This is the front shell of a toy robot's right upper arm, which lifts through 80 degrees at the shoulder and carries the elbow. Datum is the shoulder ball's centre: X toward the body, Y up, Z forward, with the rear shell meeting at Z 0. A shoulder stub lies in the ball. Its disc is 26 mm wide and 7 thick, with a 2.6 mm web and a 5.1 mm hole, and its 8 mm neck leaves between 37 and 117 degrees from X. O-rings of 5 x 1.5 mm on both sides of the web are to be squeezed to 1.2 mm, for about 110 mN m of friction. The rear shell has a face at Z -2.5 with a socket 5 mm wide and 1 deep, and at Y -19.2 a like socket in a face at Z 0; screws of 2.3 x 8 mm enter from behind at Y 0 and Y -19.2. At Y -40 turns a 22 mm elbow barrel, whose link, 7 mm wide and 6.9 thick, ends in a head 13 mm wide from Y -27.1 to -24.9. Yearly need: 100,000.

Friction is the delicate point: the squeeze on the rings must come from moulded lengths and not from how hard a screw is driven. So a 4.8 mm post runs from this shell through the stub's hole and bottoms in the rear shell's socket at Z -3.5. The face round its root stands at Z 2.5, and both rings are left with 1.2 mm.

The shell is white ABS, injection moulded with a 1.4 mm wall and drawn forward from the flat parting. A slot in the ball lets the stub's neck through, and its two ends stop the lift, so no separate stop is needed.

At the lower end a hollow of 11.3 mm radius clears the elbow barrel. Above it the end wall and a cross rib leave 2.6 mm for the link's 2.2 mm head, which is trapped once the shells close. A thin web ties that rib to the lower screw post. Raised plates and bars decorate the outside.

The part in CadQuery (millimetres):

```python
"""Right upper arm front."""

import math
import cadquery as cq

WALL = 1.4
DRAFT, BOSS_DRAFT, SKIN_DRAFT = 0.8, 0.6, 1.5
TALL = 45  # ribs and bosses run up into the shell
PILOT_D = 1.85
POST_D, WELL_BOSS_D, SPIGOT = 4.8, 7.4, 1
RING_SQUEEZED = 1.2
SHOULDER_TILT = 25
UPPER_ARM_L = 40
LIFT_MIN = 12
LIFT_TRAVEL = 80
BALL_R = 16
BARREL_R = 11
UPPER_ROWS = ((-33.5, 11, 6.5, 2.6), (-28, 12.6, 11, 2.5), (-20, 14.8, 15, 2.3), (-10, 16.2, 16.8, 2.1), (0, BALL_R, 16.4, 2))
UPPER_PLATES = (((7.5, -2.8), (8, 2), (5.5, 8.5)), ((3.8, -18.5), (6.8, -7), (6.4, -5)))
UPPER_BARS = ((4.5, 2.6), (4, -9), (3.2, -13.5))  # half length, place
DISC_HALF = 3.5
WEB_HALF = 1.3
STUB_NECK = 4
HUB_HALF = WEB_HALF + RING_SQUEEZED
UPPER_SCREWS = ((0, 0, HUB_HALF), (0, -19.2, 0))
LINK_HALF = 3.5
LINK_HEAD = (12.9, 15.1, 6.5)


def tan(degrees):
    return math.tan(math.radians(degrees))


def polar(radius, degrees, centre=(0, 0)):
    return (centre[0] + radius * math.cos(math.radians(degrees)), centre[1] + radius * math.sin(math.radians(degrees)))


def both(points):
    """An outline from its right half, given from the bottom up."""
    return (*points, *((-x, y) for x, y in reversed(points) if x))


def rect(x0, x1, y0, y1):
    return ((x0, y0), (x1, y0), (x1, y1), (x0, y1))


def corners(points, z, grow=0.0, r=0.0):
    """The outline at height z, grown all round: for each corner the start, middle and end of its rounding."""
    pts = [cq.Vector(x, y, z) for x, y in points]
    if sum(a.x * b.y - a.y * b.x for a, b in zip(pts, pts[1:] + pts[:1])) < 0:
        pts.reverse()
    out = []
    for a, p, b in zip(pts[-1:] + pts, pts, pts[1:] + pts[:1]):
        n1, n2 = ((v - u).normalized().cross(cq.Vector(0, 0, 1)) for u, v in ((a, p), (p, b)))
        mitre = (n1 + n2) * (1 / (1 + n1.dot(n2)))
        convex = math.copysign(1, n1.cross(n2).z)
        radius = convex * max(r + convex * grow, 0.25) if r else 0
        out.append([p + mitre * (grow - radius) + n * radius for n in (n1, mitre.normalized(), n2)])
    return out


def contour(points, z, grow, r):
    arcs = corners(points, z, grow, r)
    edges = []
    for this, after in zip(arcs, arcs[1:] + arcs[:1]):
        edges += [cq.Edge.makeThreePointArc(*this), cq.Edge.makeLine(this[2], after[0])]
    return cq.Wire.assembleEdges(edges)


def closed(faces):
    return cq.Solid.makeSolid(cq.Shell.makeShell(faces))


def faceted(points, levels):
    """A solid of flat faces through the outline at two levels (z, grow)."""
    low, high = [[c[0] for c in corners(points, *level)] for level in levels]
    sides = [(low[k - 1], low[k], high[k], high[k - 1]) for k in range(len(low))]
    return closed([cq.Face.makeFromWires(cq.Wire.makePolygon(face, close=True)) for face in (low, *sides, high)])


def prism(points, z0, z1, grow=0.0, r=0.0, draft=DRAFT):
    """The outline drawn from z0, where it holds, to z1; it narrows on the way by the draft."""
    levels = ((z0, grow), (z1, grow - abs(z1 - z0) * tan(draft)))
    return cq.Solid.makeLoft([contour(points, *level, r) for level in levels], True) if r else faceted(points, levels)


def rib(points):
    """A wall that hangs from the shell down to the parting."""
    return prism(points, -2, TALL, -2 * tan(DRAFT), draft=-DRAFT)


def peg(at, d, z0, z1):
    """A round of diameter d at z0, which widens toward z1 by the draft."""
    return cq.Solid.makeCone(d / 2, d / 2 + (z1 - z0) * tan(BOSS_DRAFT), z1 - z0, cq.Vector(*at, z0), cq.Vector(0, 0, 1))


def closing(row, depth, in0, in1, down):
    """Rows that round off an end over depth: both edges come in, and the crown comes down."""
    y, x0, x1, high, *rest = row
    last = math.radians(82)
    turns = [(math.sin(last * k / 8) / math.sin(last), (1 - math.cos(last * k / 8)) / (1 - math.cos(last))) for k in range(1, 9)]
    return [(y + depth * on, x0 + in0 * off, x1 - in1 * off, high - down * off, *rest) for on, off in turns]


def strides(rows):
    return [math.hypot(b[0] - a[0], max(abs(v - u) for u, v in zip(a[1:4], b[1:4]))) for a, b in zip(rows, rows[1:])]


def evened(rows, step):
    """Rows at even steps, on curves that pass through the given ones and never overshoot them."""
    steps = strides(rows)
    rates = [[(v - u) / h for u, v in zip(a, b)] for a, b, h in zip(rows, rows[1:], steps)]
    slopes = [rates[0], *([2 * p * q / (p + q) if p * q > 0 else 0 for p, q in zip(a, b)] for a, b in zip(rates, rates[1:])), rates[-1]]
    run = [0]
    for h in steps:
        run.append(run[-1] + h)
    count, out = max(round(run[-1] / step), 8), []
    for i in range(count + 1):
        s = run[-1] * i / count
        k = max(j for j in range(len(steps)) if run[j] <= s)
        t, h = (s - run[k]) / steps[k], steps[k]
        out.append([(1 + 2 * t) * (1 - t) ** 2 * a + t * (1 - t) ** 2 * h * p + t * t * (3 - 2 * t) * b + t * t * (t - 1) * h * q
                    for a, b, p, q in zip(rows[k], rows[k + 1], slopes[k], slopes[k + 1])])
    return out


def walled(rows, wall):
    """The rows one wall further in; further out, if the wall is negative."""
    first, last = rows[0][0], rows[-1][0]
    pick, out = (min if wall > 0 else max), []
    for row in rows:
        y = first + wall + (row[0] - first) * (last - first - 2 * wall) / (last - first)
        near = [(r, math.copysign(math.sqrt(max(wall ** 2 - (r[0] - y) ** 2, 0)), wall)) for r in rows if abs(r[0] - y) <= abs(wall) + 1e-6]
        out.append((y, -pick(-r[1] - w for r, w in near), pick(r[2] - w for r, w in near), pick(r[3] - w for r, w in near), *row[4:]))
    return out


def arch(row, base, tilt):
    """A section that stands on the parting: two quarter superellipses that lean in by the draft and meet at the crown."""
    y, x0, x1, high, full0, full1, crown = row
    middle, high, poles = x0 + (x1 - x0) * crown, high - base, []
    for edge, full in ((x0, full0), (x1, full1)):
        u = [math.cos(k * math.pi / 8) ** (2 / full) for k in range(4)] + [0]
        fill = 3 / (2 + u[1])
        lean = math.copysign(min(high * tan(SKIN_DRAFT), abs(edge - middle) / 3), edge - middle)
        quarter = [(1, 0), (1, fill * u[3] / 3), *((fill * u[k], fill * u[4 - k]) for k in range(1, 5))]
        poles.append([cq.Vector(middle + (edge - middle - lean * v) * w, y + tilt * (base + high * v), base + high * v) for w, v in quarter])
    p = poles[0] + poles[1][-2::-1]
    # the points of the uniform cubic B-spline at its knots
    points = [
        p[0],
        p[1] * (1 / 4) + p[2] * (7 / 12) + p[3] * (1 / 6),
        *((p[k] + p[k + 1] * 4 + p[k + 2]) * (1 / 6) for k in range(2, 7)),
        p[9] * (1 / 4) + p[8] * (7 / 12) + p[7] * (1 / 6),
        p[10],
    ]
    tangents = [(p[1] - p[0]) * 3, (p[10] - p[9]) * 3]
    return cq.Edge.makeSpline(points, tangents=tangents, parameters=[float(k) for k in range(9)], scale=False)


def eased(rows, reach):
    """Each row as the mean of its neighbours, which takes the kinks out."""
    spans = [rows[k - n:k + n + 1] for k in range(len(rows)) for n in [min(reach, k, len(rows) - 1 - k)]]
    return [[sum(column) / len(span) for column in zip(*span)] for span in spans]


def sill(edge):
    """The straight edge that closes an arch at its foot."""
    return cq.Edge.makeLine(edge.endPoint(), edge.startPoint())


def half(rows, wall, end, step=2.6):
    """Half of a smooth body along Y, through rows (y, x0, x1, depth, fullness at x0 and x1, place of the crown).
    end rounds it off beyond the last row. With a wall: the room inside, which reaches past the parting."""
    rows = list(rows) + closing(rows[-1], *end)
    rows = eased(evened(rows, step / 12), 9)
    rows = evened(eased(evened(walled(rows, wall), step / 12), 6) if wall else rows, step)
    first, last = rows[0][0], rows[-1][0]
    arches = [arch(r, -1 if wall > 0 else 0, tan(SKIN_DRAFT) * (first + last - 2 * r[0]) / (last - first)) for r in rows]
    body = cq.Solid.makeLoft([cq.Wire.assembleEdges([a, sill(a)]) for a in arches])
    # the vault is the largest face; flat faces close it below and at the ends
    vault = max(body.Faces(), key=lambda f: f.Area())
    *rims, end0, end1 = sorted(vault.Edges(), key=lambda e: e.positionAt(0.5).z)
    sills = [sill(end0), sill(end1)]
    loops = ([rims[0], sills[0], rims[1], sills[1]], [end0, sills[0]], [end1, sills[1]])
    return closed([vault, *(cq.Face.makeFromWires(cq.Wire.assembleEdges(loop)) for loop in loops)])


def centred(rows):
    return tuple((y, -wide, wide, high, full, full, 0.5) for y, wide, high, full in rows)


def raised(body, points, r, draft=2):
    """The part of a slightly larger body that lies within an outline: a plate that follows the skin."""
    return cq.Workplane(obj=body).intersect(cq.Workplane(obj=prism(points, 0, 36, 18 * tan(draft), r, draft)))


def roof(room, x, y):
    """The height of a room at a place."""
    line = cq.Edge.makeLine(cq.Vector(x, y, 0), cq.Vector(x, y, TALL))
    return max(v.Z for v in line.intersect(room).Vertices())


def boss(at, d, tip):
    """A round that hangs from the shell down to its tip."""
    under = 2 * (tip <= 0)
    return peg(at, d - 2 * under * tan(BOSS_DRAFT), tip - under, TALL)


def pilot(at, mouth, end):
    """The hole for a thread-forming screw, with its lead-in and draft."""
    r = PILOT_D / 2
    return (
        cq.Workplane("XZ", origin=(*at, 0))
        .polyline([(0, mouth - 1), (r + 0.3, mouth - 1), (r + 0.3, mouth), (r, mouth + 0.4), (r - (end - mouth) * tan(BOSS_DRAFT), end), (0, end)])
        .close()
        .revolve(360, (0, 0, 0), (0, 1, 0))
    )


def biceps(wall=0.0):
    return half(centred(UPPER_ROWS), wall, (BALL_R, 13, 13, 13.4))


def upper_arm_openings():
    """The slot whose ends stop the lift, the hollow for the elbow's barrel and the notch for its link."""
    first = 180 - SHOULDER_TILT - LIFT_MIN
    last, far = first - LIFT_TRAVEL, BALL_R + 6
    slot = (polar(6, first, polar(STUB_NECK, first + 90)), polar(far, first, polar(STUB_NECK, first + 90)), polar(far + 6, (first + last) / 2),
            polar(far, last, polar(STUB_NECK, last - 90)), polar(6, last, polar(STUB_NECK, last - 90)), polar(9, (first + last) / 2))
    end = BARREL_R - UPPER_ARM_L
    r = BARREL_R + 0.3
    # a round along X whose ends are slightly pointed, as draft
    barrel = (
        cq.Workplane("XZ", origin=(0, -UPPER_ARM_L, 0))
        .polyline([(-20 - r * tan(2), 0), (-20, -r), (20, -r), (20 + r * tan(2), 0)])
        .close()
        .revolve(360, (0, 0, 0), (1, 0, 0))
    )
    return [prism(slot, -1, DISC_HALF + 0.2, 0.03),
            barrel,
            prism(rect(-LINK_HALF, LINK_HALF, end - 1, end + 2.6), LINK_HALF + 0.1, -1, 0.1, 0, -DRAFT)]


def upper_arm_front():
    """The front half of the left upper arm. The screw through the ball draws the post home; an O-ring on either side then presses on the stub's web."""
    pivot, post = UPPER_SCREWS[0][:2], UPPER_SCREWS[1][:2]
    head = LINK_HEAD[1] + 0.2 - UPPER_ARM_L
    web = 0.6

    skin = cq.Workplane(obj=biceps())
    plate_body, bar_body = biceps(-0.9), biceps(-1.5)
    for plate in UPPER_PLATES:
        skin = skin.union(raised(plate_body, both(plate), 1))
    for w, y in UPPER_BARS:
        skin = skin.union(raised(bar_body, rect(-w, w, y - 0.9, y + 0.9), 0.6, 1))

    # the room inside, with ribs and bosses left standing in it
    inside = biceps(WALL)
    room = (
        cq.Workplane(obj=inside)
        .cut(rib(rect(-20, 20, -50, BARREL_R + 0.3 + WALL - UPPER_ARM_L)))
        .cut(boss(pivot, WELL_BOSS_D + 0.4, HUB_HALF))
        .cut(rib(rect(-20, 20, head, head + 1.4)))
        .cut(rib(rect(-web, web, head + 0.5, post[1])))
        .cut(boss(post, POST_D, -SPIGOT))
    )
    shell = skin.cut(room)
    for opening in upper_arm_openings():
        shell = shell.cut(opening)

    # what the posts have beyond the parting
    shell = shell.union(peg(pivot, POST_D, -HUB_HALF - SPIGOT, HUB_HALF)).union(peg(post, POST_D, -SPIGOT, 0))

    # pilots, cored down to the wall
    for x, y, level in UPPER_SCREWS:
        tip = -level - SPIGOT
        shell = shell.cut(pilot((x, y), tip, min(roof(inside, x, y) - 0.3, tip + 9.5 * PILOT_D)))
    return shell


result = upper_arm_front().mirror("YZ")
```
